Needed: a front guard for a tracked tank, 20 a year, that shields the tracks' front corners from above and holds down the front corners of the hull's lid. Datum: the plate it stands on, at the hull's middle; x forward, z up.

- Hull: front face at x = 71, sides at y = ±43, lid top at z = 25.
- Plate: 85 mm wide up to x = 80.5. M3 screws come up through it at (76.2, ±37.3).
- Tracks: |y| from 45.5 to 90.5, top at z = 7, front at x = 93 when fully tensioned. They must run free.
- A hand may push rearward with 50 N at y = 75, z = 32.
- Total width no more than 210 mm.
- Removable from below with a screwdriver, to free the lid.

One piece does both jobs: a bar across the nose, a clip over each lid corner and a wing above each track.

The clips are 3 mm thick on top and reach nearly 6 mm over the lid and 13 mm down the sides, with 0.25 mm play at the walls. Two inserts in the bar's feet take the screws.

The wings start at z = 19, 12 mm above the tracks, and run to z = 45. They reach out to y = 80, then sweep back at 45 degrees, for 185 mm overall. At 4.6 mm thick, 50 N on a 19.5 mm lever gives 975 / 92 = 11 MPa. Tapered struts start at z = 8, just above track height, and join bar to wing.

It is filament-printed in PETG on the wings' front faces, so this bending runs along the layers. The price is support under the rest.

The part in CadQuery (millimetres):

```python
"""Guard. A bar across the nose, with a clip over each corner of the hull and a strut up to each wing; z = 0 stands on the pusher plate."""

import math
import cadquery as cq

FRAME_W = 85
HULL_L = 142
HULL_W = 86
HULL_H = 25
PRINT_PLAY = 0.25
INSERT_D = 4
INSERT_HOLE = 6.5
TAB_X, TAB_Y, TAB_T, TAB_SLOPE = (65.3, 76.5), (32.2, 45.8), 3, (3.8, 2)
BAR_X, BAR_H = 79, 10
CHEEK_Z, FOOT_X = 12, 80.5
GUARD_SCREW = (76.2, 37.3)
WING_X, WING_T, WING_Y, WING_TIP, WING_Z, WING_RAMP = 86, 4.6, (46.5, 80), 17.5, (19, 45), 9
STRUT_Y, STRUT_Z, STRUT_BEND = (35.5, 45.8), (8, 24), (80.5, 51, 11)


def block(xs, ys, zs):
    """A box between two x, two y and two z."""
    return (
        cq.Workplane("XY")
        .box(xs[1] - xs[0], ys[1] - ys[0], zs[1] - zs[0], centered=False)
        .translate((xs[0], ys[0], zs[0]))
    )


def posts(d, points, z0, z1):
    """Upright cylinders, or holes, at several points."""
    return cq.Workplane("XY", origin=(0, 0, z0)).pushPoints(points).circle(d / 2).extrude(z1 - z0)


def prism(points, z0, z1):
    """A polygon in plan, raised from z0 to z1."""
    return cq.Workplane("XY", origin=(0, 0, z0)).polyline(points).close().extrude(z1 - z0)


def web(points, y0, y1):
    """A polygon in (x, z), carried from y0 to y1."""
    return cq.Workplane("XZ", origin=(0, y0, 0)).polyline(points).close().extrude(y0 - y1)


nose, flank, top = HULL_L / 2 + PRINT_PLAY, HULL_W / 2 + PRINT_PLAY, HULL_H + TAB_T
lean, back = math.sqrt(0.5), WING_X - WING_T
tip = (WING_X - WING_TIP * lean, WING_Y[1] + WING_TIP * lean)
heel, knee = WING_Y[0] + WING_RAMP, WING_Z[1] - WING_RAMP / 2

guard = prism([(WING_X, heel), (WING_X, WING_Y[1]), tip, (tip[0] - WING_T * lean, tip[1] - WING_T * lean),
               (back, WING_Y[1] - WING_T * math.tan(math.pi / 8)), (back, heel)], *WING_Z)
guard = guard.faces(">Z").edges().filter(lambda e: e.Center().y > heel + 1).chamfer(0.6)

root = [(TAB_X[1], STRUT_Y[0], STRUT_Z[0]), (TAB_X[1], STRUT_Y[1], STRUT_Z[0]), (TAB_X[1], STRUT_Y[1], STRUT_Z[1]), (TAB_X[1], STRUT_Y[0], STRUT_Z[1])]
bend = [(WING_X, WING_Y[0], STRUT_BEND[2]), STRUT_BEND, (*STRUT_BEND[:2], knee), (WING_X, WING_Y[0], knee)]
wing = [(WING_X, heel, WING_Z[0]), (back, heel, WING_Z[0]), (back, heel, WING_Z[1] - 0.6), (WING_X, heel, WING_Z[1] - 0.6)]
strut = cq.Solid.makeLoft(
    [cq.Wire.makePolygon([cq.Vector(*p) for p in section], close=True) for section in (root, bend, wing)], True
)

guard = (
    guard.union(cq.Workplane(obj=strut))
    .union(web([(TAB_X[0], HULL_H), (TAB_X[1], HULL_H), (TAB_X[1], top), (TAB_X[0] + TAB_SLOPE[0], top), (TAB_X[0], top - TAB_SLOPE[1])], *TAB_Y))
    .union(block((nose, TAB_X[1]), TAB_Y, (STRUT_Z[0], HULL_H)))
    .union(block(TAB_X, (flank, TAB_Y[1]), (CHEEK_Z, HULL_H)))
    .union(block((nose, BAR_X), (0, FRAME_W / 2), (0, BAR_H)))
    .union(block((nose, FOOT_X), (TAB_Y[0], FRAME_W / 2), (0, BAR_H)))
    .cut(posts(INSERT_D, [GUARD_SCREW], 0, INSERT_HOLE))
    .mirror("XZ", union=True)
)

result = guard
```
